Our emblem and name go on the back of a studio screen, in full view of the camera.

- Surface: a perforated aluminium skin, 1 mm thick, convex radius 192 mm, with soft felt 3 mm thick behind it.
- Available holes: 4 mm, running radially, in a row 2.2 mm below the badge's centre, at ±0.75° and every 1.5° beyond. No new holes may be made.
- Two marks side by side, each needing a sunk area of at least 30 x 30 mm.
- Nuts to left and right leave 130 mm of free width.
- It is fitted before the felt goes on, so the back of the skin can be reached then. It is never removed.
- It must sit tight on the curve: a loud voice 200 mm away must not make it buzz.
- Damp hands, indoor air.
- 3,000 a year.

A curved plate with fine sunk areas and its own fixings suits zinc die casting, with nickel plating against damp hands. Casting the studs on saves separate screws that could work loose.

The plate is about 79 x 40 mm and 2 mm thick, with its back on the skin's 192 mm radius. Two fields of about 34 x 33 mm are sunk 0.8 mm, which leaves 1.2 mm of metal. The sides have 3° of draft. The fields are drawn blank, as the brief gives no artwork for the marks. The lead engineer is asked for the outlines of both: the emblem and name must still be added, raised no more than 0.8 mm from the floors, before the die is cut.

Two 3.6 mm studs use the sixth hole each side of the middle, 54.8 mm apart. They must run parallel to the die's pull, while the holes there lean by 8.2°. Over 1 mm of skin that shifts the hole by 0.14 mm, which fits within the 0.4 mm of total clearance.

The studs are peened behind the skin to heads 5.5 mm across and 1 mm high. These pull the plate tight and sink into the felt. Each head takes 24 mm³ of metal and filling its hole another 3 mm³, so at about 9 mm² of section 3 mm of stud must stand behind the skin. The studs are therefore cast 4 mm long from the plate's back; the program shows them already peened.

CAD program (FreeCAD, mm):

```python
"""Badge with its studs peened, still without its emblem and name."""

from math import cos, degrees, radians, sin, tan
import FreeCAD as App
import Part
from FreeCAD import Vector

WALL_R = 192
SKIN_T = 1
HOLE_PITCH = 5
ROW_PITCH = 4.4  # between the skin's rows of holes; the badge's centre lies midway between two rows
STEP = degrees(HOLE_PITCH / (WALL_R - SKIN_T / 2))
BADGE_W = 79
BADGE_H = 40
BADGE_T = 2
BADGE_CORNER = 2.5
BORDER, FIELD_DEPTH, FIELD_CORNER, BADGE_EDGE, DRAFT = 3.5, 0.8, 1.5, 0.5, 3
STUD_D, STUD_DRAFT, STUD_HEAD_D, STUD_HEAD_H = 3.6, 2, 5.5, 1
STUD_ANGLE = radians(5.5 * STEP)  # through the sixth hole from the middle
STUDS = [(side * (WALL_R - SKIN_T / 2) * sin(STUD_ANGLE), -ROW_PITCH / 2) for side in (-1, 1)]
STUD_ROOT = WALL_R * cos(STUD_ANGLE) + 0.5


def curved_sheet(r, t, low, high):
    outer = Part.makeCylinder(r, high - low, Vector(0, 0, low))
    return outer.cut(Part.makeCylinder(r - t, high - low, Vector(0, 0, low)))


def rounded_rect(w, h, corner, x, z):
    dx, dy = w / 2 - corner, h / 2 - corner
    arcs = [
        Part.makeCircle(corner, Vector(x + sx * dx, sy * dy, z), Vector(0, 0, 1), start, start + 90)
        for sx, sy, start in ((1, 1, 0), (-1, 1, 90), (-1, -1, 180), (1, -1, 270))
    ]
    edges = []
    for i, arc in enumerate(arcs):
        previous = arcs[i - 1]
        edges.append(
            Part.makeLine(previous.valueAt(previous.LastParameter), arc.valueAt(arc.FirstParameter))
        )
        edges.append(arc)
    return Part.Wire(edges)


def drafted_block(w, h, corner, length, x, y):
    """Rounded block that narrows from its w by h base at y; a positive length runs towards -Y."""
    inset = abs(length) * tan(radians(DRAFT))
    base = rounded_rect(w, h, corner, x, 0)
    end = rounded_rect(w - 2 * inset, h - 2 * inset, corner - inset, x, length)
    block = Part.makeLoft([base, end], True, True)
    block.Placement = App.Placement(Vector(0, y, 0), App.Rotation(Vector(1, 0, 0), 90))
    return block


def cast_badge(stud_l):
    """The badge with plain studs, stud_l long from roots 0.5 mm inside its back.

    The 2 mm used below only joins the peened heads to the plate. For the casting, stud_l is 4.5 mm.
    """
    face_r, field_w = WALL_R + BADGE_T, (BADGE_W - 3 * BORDER) / 2
    field_x = (field_w + BORDER) / 2
    field_floor = Part.makeCylinder(face_r - FIELD_DEPTH, BADGE_H, Vector(0, 0, -BADGE_H / 2))
    badge = drafted_block(
        BADGE_W, BADGE_H, BADGE_CORNER, 5 * BADGE_T, 0, -(WALL_R - 3 * BADGE_T)
    ).common(curved_sheet(face_r, BADGE_T, -BADGE_H, BADGE_H))
    for x in (-field_x, field_x):
        field = drafted_block(
            field_w, BADGE_H - 2 * BORDER, FIELD_CORNER, -4 * BADGE_T, x, -face_r
        )
        badge = badge.cut(field.cut(field_floor))

    front = [face for face in badge.Faces if len(face.Wires) == 3][0]
    badge = badge.makeFillet(BADGE_EDGE, front.Edges)

    stud_end_r = STUD_D / 2 - stud_l * tan(radians(STUD_DRAFT))
    studs = [
        Part.makeCone(STUD_D / 2, stud_end_r, stud_l, Vector(x, -STUD_ROOT, z), Vector(0, 1, 0))
        for x, z in STUDS
    ]
    return badge.multiFuse(studs)


head_sheet = curved_sheet(WALL_R - SKIN_T, STUD_HEAD_H, -BADGE_H, BADGE_H)
heads = [
    Part.makeCylinder(
        STUD_HEAD_D / 2, 4 * SKIN_T, Vector(x, -STUD_ROOT, z), Vector(0, 1, 0)
    ).common(head_sheet)
    for x, z in STUDS
]  # peened heads
badge = cast_badge(2 * SKIN_T).multiFuse(heads)

result = badge
Part.show(result)
```
